The crank of a dividing table turns a 58 mm dial whose lines stand 2.4° apart and mean two minutes of arc each, but users must read to half a minute, so a fixed scale is needed beside it. The part that carries this scale fits a 33.96 mm spigot, 7 mm long, on the worm's sleeve, against a 44 mm flange; measured from that flange, the dial begins at 15 mm, a 30 mm thrust washer and its nuts turn inside from 7 mm on, and a cheek's edge passes 29 mm from the axis beside the first 2 mm. Users also turn the sleeve through 70° by this part to free the platter, with wet hands and chips about, and 1,500 are made a year.

Seven lines, 5.2° apart, divide the dial's two-minute step. Each interval is two dial steps plus 0.4°, one sixth of a step, so the line that meets a dial line tells the reading to 20 seconds. The lines stand 2.6 mm apart.

The scale's rim is 58 mm across, level with the dial, and ends 0.3 mm short of it, so the lines nearly meet and nothing rubs. The first 7 mm are only 44 mm across, like the flange; at the full 58 mm they would all but touch the cheek.

The 34 mm bore fits the spigot and clears the thrust washer by 2 mm all round. Three M4 set screws in the narrow part hold the collar, so its zero can be set at any angle and it turns the sleeve with it.

It is turned from free-cutting steel, which engraves cleanly, then tumbled to remove burrs and chrome-plated against coolant.

The model, in FreeCAD:

```python
"""Vernier collar."""

import FreeCAD as App
import Part
from FreeCAD import Vector
from math import cos, radians, sin

EDGE = 0.5
TICK_VEE, TICK_DEPTH = 60, 0.2
SLEEVE_END = 101
SPIGOT_D = 34
NECK_D = 44
NECK_START = 94
DIAL_D = 58
DIAL_START = 109
COLLAR_SCREW_AT = 97.5
COLLAR_SCREW_ANGLES = (-30, 90, 210)
VERNIER_TICKS = [(k * 5.2, 4 if k % 3 == 0 else 2.5) for k in range(-3, 4)]  # 20 seconds each


def polar(r, angle, z=0):
    return Vector(r * cos(radians(angle)), r * sin(radians(angle)), z)


def turned(*corners):
    """A body of revolution about Z from (diameter, z) corners; a third number chamfers the corner."""
    places = [Vector(c[0] / 2, 0, c[1]) for c in corners]
    points = []
    for i, (corner, p) in enumerate(zip(corners, places)):
        if len(corner) == 3:
            size = corner[2]
            before = places[i - 1]
            after = places[(i + 1) % len(places)]
            points.append(p + (before - p).normalize() * size)
            points.append(p + (after - p).normalize() * size)
        else:
            points.append(p)
    section = Part.Face(Part.makePolygon(points + points[:1]))
    return section.revolve(Vector(0, 0, 0), Vector(0, 0, 1), 360)


def quarter(angle):
    """A scale is engraved a quarter at a time: the side that the cutter comes from."""
    return round(angle / 90) * 90


def tick_root(d, angle):
    """The bottom of a tick's vee, at the depth that keeps all lines equally wide."""
    return polar(d / 2, angle) - polar(TICK_DEPTH * cos(radians(angle - quarter(angle))) ** 2, quarter(angle))


def graduation(d, ticks, z, way):
    """The (angle, length) ticks of a scale on a rim of diameter d, running from its edge at z along the axis."""
    cutters = []
    for a, length in ticks:
        vee = [tick_root(d, a) + polar(r, quarter(a) + side * TICK_VEE / 2, z) for r, side in ((0, 0), (0.6, -1), (0.6, 1))]
        face = Part.Face(Part.makePolygon(vee + vee[:1]))
        cutters.append(face.extrude(Vector(0, 0, way * length)))
    return cutters


COLLAR_L = DIAL_START - NECK_START
DIAL_GAP = 0.3

step = SLEEVE_END - NECK_START
collar = turned((SPIGOT_D, 0, EDGE), (NECK_D, 0, EDGE), (NECK_D, step), (DIAL_D, step, 1), (DIAL_D, COLLAR_L - DIAL_GAP), (SPIGOT_D, COLLAR_L - DIAL_GAP, EDGE))

# Screw holes, from inside the bore out past the neck
holes = [Part.makeCylinder(4 / 2, NECK_D / 2, polar(NECK_D / 4, a, COLLAR_SCREW_AT - NECK_START), polar(1, a)) for a in COLLAR_SCREW_ANGLES]
collar = collar.cut(holes)
collar = collar.cut(graduation(DIAL_D, VERNIER_TICKS, COLLAR_L - DIAL_GAP, -1))

result = collar
Part.show(result)
```
